Users jog a motorised positioning stage by hand with a small knob on its end panel. The knob sits on the shaft of a rotary encoder, whose board is mounted behind the panel.
- Shaft: 6 mm nominal diameter, 5.97 mm actual, ending 11 mm outside the panel. Its last 10 mm have a flat, 1.5 mm from the axis.
- The shaft also pushes in by 0.5 mm to work a switch, and the knob must not touch the panel then.
- Room: the nuts of neighbouring connectors, 2 mm high and all to one side of the knob, begin 12 mm from the shaft's axis, and fingers must fit between. The knob may stand no more than 16 mm out from the panel, because the stage's length is almost used up.
- The knob has to come off again, as the shaft is drawn back through a 7.5 mm panel hole when the board is serviced.
- It is turned and pressed with the fingers only, in dry rooms at 0 to 50 °C.
- We need 250 a year, one for each stage.

A knob 13 mm across leaves 5.5 mm to the nearest connector nut. A fingertip is about 10 mm thick, so it does not fit between, and that need is missed. The nuts are only 2 mm high, but the connectors in them stand up to 11 mm out, and their plugs further. No thinner knob on a 6 mm shaft cures this: the encoder and its panel hole must move 5 mm away from the connectors, which makes the gap 17 − 6.5 = 10.5 mm. Until then, fingers can still grip the knob from above and below. It is 14 mm long and sits 1 mm off the panel, so it ends 15 mm out, and 0.5 mm of gap is left when it is pushed in.

I turn it from 6061-T6 bar and anodise it black. At 250 a year that needs no mould. Both outer edges have 0.8 mm chamfers, as fingers hold it there.

The blind bore is 6 mm wide and 10.5 mm deep, reamed after a 5.8 mm drill that goes 0.6 mm deeper. That leaves 0.03 mm of play on the shaft, of which anodising takes about 0.01 mm, so the knob slides on and off. The shaft fills 10 mm of it, so it does not touch the bottom, and the front face stays closed.

An M3 set screw on the shaft's flat stops the knob from turning or sliding, and lets it come off again. Its hole lies 5 mm from the panel end, which is the middle of the flat. From flat to outer surface is 6.5 − 1.5 = 5 mm, so a 5 mm screw ends flush. The wall gives it 3.5 mm of thread.

The model, in CadQuery:

```python
"""Knob. Z = 0 is its panel end, 1 mm off the panel, and Z points outward."""

import cadquery as cq

KNOB_D = 13
KNOB_L = 14
KNOB_BORE = 10.5
KNOB_SCREW_Z = 5
KNOB_BEVEL = 0.8
SHAFT_D = 6

screw_hole = (
    cq.Workplane("YZ", origin=(-KNOB_D / 2, 0, KNOB_SCREW_Z))
    .circle(3 / 2)
    .extrude(KNOB_D / 2)
)

knob = (
    cq.Workplane("XY")
    .circle(KNOB_D / 2)
    .extrude(KNOB_L)
    .edges("%CIRCLE")
    .chamfer(KNOB_BEVEL)
    .faces("<Z")
    .workplane()
    .hole(SHAFT_D, KNOB_BORE)
    .faces("<Z")
    .workplane()
    .hole(SHAFT_D - 0.2, KNOB_BORE + 0.6)
    .cut(screw_hole)
)

result = knob
```
